- Transfers a piston's push and pull to one gripper jaw, at right angles.
- Datum: the pivot axis, a hardened 2 mm pin. The part works in a pocket 3.8 mm wide.
- Piston rod: its axis passes 5.1 mm to one side. It offers a groove 2.23 mm wide round a 2.1 mm neck, between faces 4.2 mm across. The groove moves 1.72 mm either way from pivot level.
- A mirrored lever works in the same groove from the other side and must not be touched.
- Jaw: a slot 2.63 mm wide, from 2.1 to 5.1 mm ahead of the pivot, with 0.25 mm chamfers at its mouth. It moves 1.075 mm either way from the pivot's line.
- Load: up to 38 N from the rod.
- Greased, up to 250 mm/s at the rod. 2,000 a year.

Strokes of 3.44 and 2.15 mm call for arms in the ratio 1.6. I take 4.4 and 2.75 mm, set at right angles, so the lever swings 23 degrees each way and the ratio stays constant.

It is milled and reamed in pre-hardened 450 HB plate, then ground to 3.7 mm. That gives hard tips without a later heat treatment.

The tips are round, 1.1 and 1.3 mm in radius, to fill their slots with 0.03 mm of play at any angle. Behind them the arms are waisted to clear the slot edges. A 2.5 mm cross drilling forks the rod tip round the neck and leaves 0.6 mm prongs. That tip is cut flat 4.9 mm from the pivot, which keeps at least 0.2 mm to the opposite lever.

At 38 N the jaw arm gives 61 N, and the pivot carries 72 N. In the 2.03 mm bore, less its countersinks, that is about 11 MPa.

CAD program (FreeCAD, mm):

```python
"""Lever."""

from math import sqrt
import FreeCAD as App
import Part
from FreeCAD import Vector

SIDES = (1, -1)
EDGE = 0.2
LEVER_RATIO = 1.6
RUNNING_PLAY = 0.03
PIVOT_D = 2
JAW_ARM, LEVER_T, HUB_R = 2.75, 3.7, 1.8
ROD_ARM = LEVER_RATIO * JAW_ARM
JAW_TIP_R, ROD_TIP_R = 1.3, 1.1
JAW_WAIST_R, ROD_WAIST_R = 0.85, 1.6
JAW_TIP_REACH, ROD_TIP_REACH = 1.2, 0.5  # from a tip's centre to its flat end
FORK_D, FORK_X = 2.5, -5  # the rod tip straddles the piston rod's neck
LEVER_BORE_D = PIVOT_D + RUNNING_PLAY


def short_arc(centre, radius, start, end):
    """The shorter arc about a centre from start to end."""
    middle = centre + (start + end - centre * 2).normalize() * radius
    return Part.Arc(start, middle, end).toShape()


def lever_outline():
    """Hub and two waisted arms with round tips, along -x to the rod and along -y to the jaw."""
    roots, edges = [], []
    for arm, tip_r, waist_r, reach, turn in ((ROD_ARM, ROD_TIP_R, ROD_WAIST_R, ROD_TIP_REACH, 180),
                                             (JAW_ARM, JAW_TIP_R, JAW_WAIST_R, JAW_TIP_REACH, 270)):
        turned = App.Rotation(Vector(0, 0, 1), turn)
        along = ((HUB_R + waist_r) ** 2 - (tip_r + waist_r) ** 2 + arm ** 2) / (2 * arm)
        tip = turned.multVec(Vector(arm, 0, 0))
        waists, on_tips, ends = [], [], []
        for side in (-1, 1):
            waist = turned.multVec(Vector(along, side * sqrt((HUB_R + waist_r) ** 2 - along ** 2), 0))
            waists.append(waist)
            on_tips.append(tip + (waist - tip).normalize() * tip_r)
            roots.append(waist * (HUB_R / (HUB_R + waist_r)))
            ends.append(tip + turned.multVec(Vector(reach, side * sqrt(tip_r ** 2 - reach ** 2), 0)))
        if edges:
            edges.append(short_arc(Vector(0, 0, 0), HUB_R, roots[1], roots[2]))
        edges += [
            short_arc(waists[0], waist_r, roots[-2], on_tips[0]),
            short_arc(tip, tip_r, on_tips[0], ends[0]),
            Part.LineSegment(*ends).toShape(),
            short_arc(tip, tip_r, ends[1], on_tips[1]),
            short_arc(waists[1], waist_r, on_tips[1], roots[-1]),
        ]
    edges.append(Part.Arc(roots[3], Vector(HUB_R, 0, 0), roots[0]).toShape())
    return Part.Face(Part.Wire(edges))


outline = lever_outline()
outline.translate(Vector(0, 0, -LEVER_T / 2))
lever = outline.extrude(Vector(0, 0, LEVER_T))
lever = lever.cut(Part.makeCylinder(LEVER_BORE_D / 2, LEVER_T + 2, Vector(0, 0, -LEVER_T / 2 - 1)))
sink_r = PIVOT_D / 2 + EDGE
for side in SIDES:
    lever = lever.cut(Part.makeCone(sink_r, 0, sink_r, Vector(0, 0, side * LEVER_T / 2), Vector(0, 0, -side)))
lever = lever.cut(Part.makeCylinder(FORK_D / 2, 2 * HUB_R, Vector(FORK_X, HUB_R, 0), Vector(0, -1, 0)))

result = lever.removeSplitter()
Part.show(result)
```
